- The work surface of a tilt-and-turn welding positioner: square, at least 450 mm across, for parts up to 200 kg.
- Fitters tack fixtures to it, and 500 A of welding current leaves through its underside.
- Datum: centre of the underside.
- Spindle: 160 mm flange, with a 50 mm spigot 22 mm high that must not stand above the face.
- Six M10 screws from below on a 135 mm circle, reaching 11 mm in. An 8 mm dowel on the same circle, 30 degrees from a screw, 12 mm in.
- The tilt axis is 100 mm below the underside. With the table upright and square, the frame begins 255 mm from that axis.
- Spatter and grinding dust on top.
- 60 a year.

The frame leaves 255 mm from the axis, so the table is 500 mm square and passes it by 5 mm. It is S235, which fitters can tack to, 22 mm thick so that the spigot ends flush. That makes it 43 kg.

With the whole 1962 N at one edge, the bending at the flange's rim is 1962 x 170 mm. It gathers where the flange holds the table, so only the flange's width is counted: on a section 160 x 22 mm that is about 26 MPa, and S235 of this thickness yields at 225. The thickness serves stiffness and heat more than strength.

The blank is laser-cut, then faced on both sides, as mill scale under the table would hinder the current, and bored, tapped and reamed from below. The threads are blind, with about 2.4 mm of steel left above the drill points, so no spatter gets in. The dowel hole holds its pin tight. Both faces are oiled, as paint would block the current. Corners have a 6 mm radius and the upper edge a 1 mm chamfer.

CAD program (CadQuery, mm):

```python
"""Table. z = 0 is its underside."""

import math
import cadquery as cq

PIN_FIT = 0.02
PITCH = {4: 0.7, 5: 0.8, 6: 1, 8: 1.25, 10: 1.5, 12: 1.75}
TABLE, TABLE_T, TABLE_R, TABLE_EDGE = 500, 22, 6, 1
SPIGOT_D = 50
TABLE_PCD = 135
TABLE_SCREWS = 6
DOWEL_D = 8
DOWEL_IN = 12
DOWEL_ANGLE = 30


def polar(r, degrees):
    return r * math.cos(math.radians(degrees)), r * math.sin(math.radians(degrees))


def ring_of(pcd, count, start=0):
    return [polar(pcd / 2, start + 360 * k / count) for k in range(count)]


def tapped_depths(d, engaged):
    """Depth of thread and of tap drill for a screw that goes in so far."""
    return math.ceil(engaged + 1.5 * PITCH[d]), math.ceil(engaged + 1.5 * PITCH[d]) + math.ceil(1.6 * PITCH[d])


def blind_thread(d, engaged):
    """Half the section of a blind tapped hole, running up from z = 0."""
    thread, drilled = tapped_depths(d, engaged)
    core = round(d - PITCH[d], 1) / 2
    return [(0, 0), (d / 2, 0), (d / 2, thread), (core, thread), (core, drilled), (0, drilled + 0.6 * core)]


def tap_hole(d, engaged):
    return cq.Workplane("XZ").polyline(blind_thread(d, engaged)).close().revolve(360, (0, 0, 0), (0, 1, 0))


TABLE_HOLES = ring_of(TABLE_PCD, TABLE_SCREWS)
DOWEL_AT = polar(TABLE_PCD / 2, DOWEL_ANGLE)
TABLE_ENGAGED, DOWEL_DEPTH = 11, DOWEL_IN + 2

table = (
    cq.Workplane("XY")
    .box(TABLE, TABLE, TABLE_T, centered=(True, True, False))
    .edges("|Z")
    .fillet(TABLE_R)
    .faces(">Z")
    .edges()
    .chamfer(TABLE_EDGE)
    .faces("<Z")
    .workplane(origin=(0, 0, 0))
    .cskHole(SPIGOT_D, SPIGOT_D + 2, 90)
)

tap = tap_hole(10, TABLE_ENGAGED).val()
taps = cq.Workplane("XY").pushPoints(TABLE_HOLES).eachpoint(lambda loc: tap.moved(loc))
dowel = cq.Workplane("XY").center(*DOWEL_AT).circle((DOWEL_D - PIN_FIT) / 2).extrude(DOWEL_DEPTH)

result = table.cut(taps).cut(dowel)
```
